- Joins a welding torch's cable to its neck inside the plastic grip, and carries current, gas and wire liner.
- Datum: front end of its seat in the grip.
- Seat: six-sided, 14.2 mm across flats, 24.4 mm long, closed by ribs at both ends. The front rib has a 10.4 mm hole, the rear rib a 12.4 mm hole that ends 26 mm from the datum.
- Neck: brass tube, 10 mm outside, 6 mm bore, entering from the front.
- Cable: arrives from behind the rear rib; its copper strands and gas tube end here.
- Liner: 4 mm outside, running straight through, with gas flowing round it.
- Loads: 200 A at low duty; 200 N pull on the cable; twisting by the user.
- 3,000 a year.

The seat wants a hexagon, so I start from 14 mm hexagonal brass bar and leave the flats on for 23.6 mm. They stop the body turning in the grip, and their ends bear on the ribs when the cable is pulled.

Behind the hexagon the bar is turned to 12 mm, which passes the rear rib and gives a 14 mm tail, 12 mm of it behind the rib for crimping the cable. With the 6 mm bore the tail has 85 mm² of brass, or 2.4 A/mm² at 200 A.

The bore matches the neck's. Round the 4 mm liner it leaves π/4 × (36 - 16) = 16 mm² for gas.

The cable's gas tube needs a seat of its own, or gas would leak into the grip. Inside the 6 mm bore even a tube with a 0.5 mm wall would choke the gas round the liner, from 16 to 7 mm²; over the 12 mm tail it would keep the copper strands off the brass. So a barbed spigot stands behind the 12 mm crimping length, 8 mm over its barbs and 10 mm long, with the 6 mm bore running through. A tube of 7 mm bore pushes over it. With a 1 mm wall it swells to about 10 mm outside, less than the tail, and the strands pass outside it to the crimp.

The front is counterbored to 10.1 mm, about 10 mm deep. The neck slips in with 0.05 mm all round, a good gap for silver solder, and the joint carries both current and load. C360 brass saws, turns and drills quickly.

The part in FreeCAD (millimetres):

```python
"""Torch body. z runs from neck to cable; the datum, the seat's front end, is at z = 9.8."""

from math import cos, radians, sin

import FreeCAD as App
import Part
from FreeCAD import Vector

BODY_X = (10, 34)
BODY_FLATS = 14
NECK_D = 10
NECK_IN = 22


def rod(d, z0, z1):
    """Round along z, d across."""
    return Part.makeCylinder(d / 2, z1 - z0, Vector(0, 0, z0))


def hexagon(flats, z0, z1):
    r = flats / 2 / cos(radians(30))
    points = [
        Vector(r * cos(radians(a)), r * sin(radians(a)), z0) for a in range(0, 360, 60)
    ]
    wire = Part.makePolygon(points + points[:1])
    return Part.Face(wire).extrude(Vector(0, 0, z1 - z0))


def turned(*profile):
    """Revolves (diameter, z) points about z."""
    points = [Vector(d / 2, 0, z) for d, z in profile]
    wire = Part.makePolygon(points + points[:1])
    return Part.Face(wire).revolve(Vector(0, 0, 0), Vector(0, 0, 1), 360)


BODY_PROFILE = [(11, BODY_X[1] + 14), (12, BODY_X[1] + 13), (12, BODY_X[1] - 0.2)]
SPIGOT_PROFILE = [  # two barbs hold the cable's gas tube
    (7, BODY_X[1] + 24), (8, BODY_X[1] + 21), (7.4, BODY_X[1] + 21),
    (8, BODY_X[1] + 18), (7.4, BODY_X[1] + 18), (7.4, BODY_X[1] + 14),
]

x0, x1 = BODY_X
body = (
    hexagon(BODY_FLATS, x0 + 0.2, x1 - 0.2)
    .fuse(turned((0, x1 + 24), *SPIGOT_PROFILE, *BODY_PROFILE, (0, x1 - 0.2)))
    .cut(rod(6, x0, x1 + 24))
    .cut(rod(NECK_D + 0.1, x0, NECK_IN - 2))
    .removeSplitter()
)

result = body
Part.show(result)
```
